The brake pedal of a ride-on scrubber hangs between two upright steel cheeks. This small shelf joins them and supports the pedal's return spring. Measure from the spring's upright axis and the shelf's top face.
- Cheeks: 21 mm apart, reaching 78 mm ahead of the axis at the shelf's height and 20 mm behind it. Beside the shelf their lower edge is 8 mm below the top face; further ahead it drops toward the floor.
- Spring: 20 mm outside, standing on the shelf round the head of an upright M8 bolt.
- At full travel the pedal lands on that bolt's head. A 600 N stamp on the pad, 160 mm from the pivot, arrives there at 35 mm from the pivot as 2.7 kN.
- At rest the pedal's leg needs a stop 24 mm ahead of the axis.
- One per machine, 400 a year.

The 2.7 kN stamp decides the thickness; the spring is a trifle beside it. Across the 21 mm span it makes 2,700 × 21/4 = 14,200 Nmm. A 42 mm long shelf with a 9 mm bolt hole keeps 33 mm of width, which at 6 mm thickness means 72 MPa. At 3 mm it would be 286 MPa, past the yield of S235.

So it is a plain 42 × 21 × 6 mm rectangle, laser-cut and welded to both cheeks. The front end stands 24 mm ahead of the axis and is itself the pedal's rest stop, so no other stop is needed. The rear end, 18 mm behind the axis, leaves 8 mm beyond the spring and stays within the cheeks. Below, 2 mm of cheek remain for the weld.

CAD program (CadQuery, mm):

```python
"""Spring shelf. Its origin is on the spring's axis, in the shelf's underside, 6 mm below the top face; x runs forward. It is welded between the cheeks."""

import cadquery as cq

CLEAR = {3: 3.4, 4: 4.5, 5: 5.5, 6: 6.6, 8: 9, 10: 11, 12: 13.5}
LUG_GAP = 21
SHELF_X = (-58, -16)
SHELF_T = 6
SPRING_X = 40

shelf = (
    cq.Workplane("XY")
    .center(sum(SHELF_X) / 2 + SPRING_X, 0)
    .rect(SHELF_X[1] - SHELF_X[0], LUG_GAP)
    .extrude(SHELF_T)
    .cut(cq.Workplane("XY").circle(CLEAR[8] / 2).extrude(SHELF_T))
)

result = shelf
```
